A shaft stretches a breaker's closing spring. This part, fixed on it, moves a flag that shows whether the spring is charged. The datum is the shaft's axis, seen from the right, front at left.

- **Shaft:** 25 mm round, turning anticlockwise only. An 8 mm cross hole lies level when the spring is least stretched (0 degrees); it still pulls with 430 N there.
- **Flag:** pivots 38 mm in front of the axis and 30 mm below. Its nose, 39 mm from the pivot and of 1 mm radius, is sprung up toward the axis.
- **Timing:** nose 36 mm from the axis from 0 to 185 degrees; there it drops at once to 19 mm. It rises again smoothly before 360 degrees, in a fast turn.
- **Nose's width:** 23.9 mm left of the hole to 4.1 mm right.
- **Room:** 29 mm left of it, 36 mm right.
- **Load:** a few newtons.
- **Number:** 2,000 a year.

The flag must hold, drop suddenly and be lifted gently, which calls for a snail-shaped cam.

Its rim keeps a radius of 36 mm over about 192 degrees, then ends in a sharp tip. Behind the tip the face is undercut, so the nose falls clear. It lands at 19 mm. From there a single arc of 27.5 mm radius rises over half a turn and runs smoothly into the full radius, so the fast closing turn does not kick the flag.

The snail is 10 mm thick. Beside it a hub brings the length to 28 mm and takes the 8 mm cross pin, which also sets the timing. The pin would go in with the part half a turn out too, and the flag would then show a charged spring as not charged; so the part is fitted with the shaft at 0 degrees and the snail's tip pointing up. The nose is wide enough to overhang the hub, so the hub is 36 mm across and stays 1 mm clear of the dropped nose.

Cast steel in lost wax gives snail and hub in one piece; only bore and cross hole are machined.

CAD program (FreeCAD, mm):

```python
"""Flag lobe. A snail. The flag's nose drops off its undercut edge five degrees past dead centre, and is lifted again as the breaker closes.

The origin lies on the shaft's axis in the snail's left face, 19 mm left of the cross hole; x points to the rear, y up, z to the right.
CAM and CHARGE_FLAG are the places of the shaft and the flag's pivot in the breaker, to the rear and up.
"""

import math
import FreeCAD as App
import Part
from FreeCAD import Vector

CAM = (88, 280)
CHARGE_FLAG = (50, 250)
SHAFT_D = 25
HUB_D = 38
HUB_L = 28
HUB_PIN = 19
HUB_PIN_D = 8
ARM_T = 10
LOBE_HUB_D = 36
CAST_R = 2
LEAD_IN = 0.5
LOBE_DROP = 185
LOBE_THROAT = 100
FLAG_SWING = 25
FLAG_NOSE = (38, 10)
FLAG_NOSE_R = 1


def polar(radius, angle, centre=(0, 0)):
    return (centre[0] + radius * math.cos(math.radians(angle)), centre[1] + radius * math.sin(math.radians(angle)))


def heading(p, q):
    return math.degrees(math.atan2(q[1] - p[1], q[0] - p[0]))


def swung(p, angle, centre=(0, 0)):
    """The place of the point p of a piece that is turned by angle and has its origin at centre."""
    return polar(math.hypot(*p), heading((0, 0), p) + angle, centre)


def meet(p, r, q, s, side):
    """The point r from p and s from q, to the left (1) or right (-1) of the line from p to q."""
    d = math.dist(p, q)
    return polar(r, heading(p, q) + side * math.degrees(math.acos((r * r + d * d - s * s) / (2 * r * d))), p)


LOBE_H = math.dist(swung(FLAG_NOSE, -FLAG_SWING, CHARGE_FLAG), CAM) - FLAG_NOSE_R


def hub(arm, t=ARM_T, length=HUB_L, pin=HUB_PIN, sizes=(HUB_D, SHAFT_D, HUB_PIN_D)):
    """An arm of this outline that blends into a hub, cross-pinned at a height."""
    d, shaft, pin_d = sizes
    r, bore = d / 2, shaft / 2
    k = math.sqrt(0.5)

    # Half section (radius, height), with a lead-in at each end of the bore
    foot = Part.Arc(
        Vector(r + CAST_R, 0, t),
        Vector(r + CAST_R * (1 - k), 0, t + CAST_R * (1 - k)),
        Vector(r, 0, t + CAST_R),
    ).toShape()
    rim = Part.Arc(
        Vector(r, 0, length - 1),
        Vector(r - 1 + k, 0, length - 1 + k),
        Vector(r - 1, 0, length),
    ).toShape()
    outside = Part.makePolygon([
        Vector(bore + LEAD_IN, 0, 0),
        Vector(100, 0, 0),
        Vector(100, 0, t),
        Vector(r + CAST_R, 0, t),
    ])
    side = Part.makeLine(Vector(r, 0, t + CAST_R), Vector(r, 0, length - 1))
    inside = Part.makePolygon([
        Vector(r - 1, 0, length),
        Vector(bore + LEAD_IN, 0, length),
        Vector(bore, 0, length - LEAD_IN),
        Vector(bore, 0, LEAD_IN),
        Vector(bore + LEAD_IN, 0, 0),
    ])
    section = Part.Face(Part.Wire(outside.Edges + [foot, side, rim] + inside.Edges))
    turned = section.revolve(Vector(0, 0, 0), Vector(0, 0, 1), 360)

    cross_drill = Part.makeCylinder(pin_d / 2, 200, Vector(-100, 0, pin), Vector(1, 0, 0))
    return arm.common(turned).cut(cross_drill)


edge = heading(CAM, meet(CAM, LOBE_H, CHARGE_FLAG, math.hypot(*FLAG_NOSE) + FLAG_NOSE_R, 1)) - LOBE_DROP
tip, crest, throat = polar(LOBE_H, edge), polar(-LOBE_H, LOBE_THROAT), polar(HUB_D / 2, LOBE_THROAT)

# The return is a half circle from crest to throat, tangent to the dwell
return_r = (LOBE_H + HUB_D / 2) / 2
return_centre = polar(HUB_D / 2 - return_r, LOBE_THROAT)
dwell = Part.Arc(Vector(*tip), Vector(*polar(LOBE_H, LOBE_THROAT + 90)), Vector(*crest))
lift = Part.Arc(Vector(*crest), Vector(*polar(return_r, LOBE_THROAT - 90, return_centre)), Vector(*throat))
drop = Part.LineSegment(Vector(*throat), Vector(*tip))
snail = Part.Face(Part.Wire([dwell.toShape(), lift.toShape(), drop.toShape()])).extrude(Vector(0, 0, HUB_L))

throat_middle = Vector(throat[0], throat[1], HUB_L / 2)
snail = snail.makeFillet(CAST_R, [e for e in snail.Edges if e.CenterOfMass.distanceToPoint(throat_middle) < 0.01])

result = hub(snail, sizes=(LOBE_HUB_D, SHAFT_D, HUB_PIN_D))
Part.show(result)
```
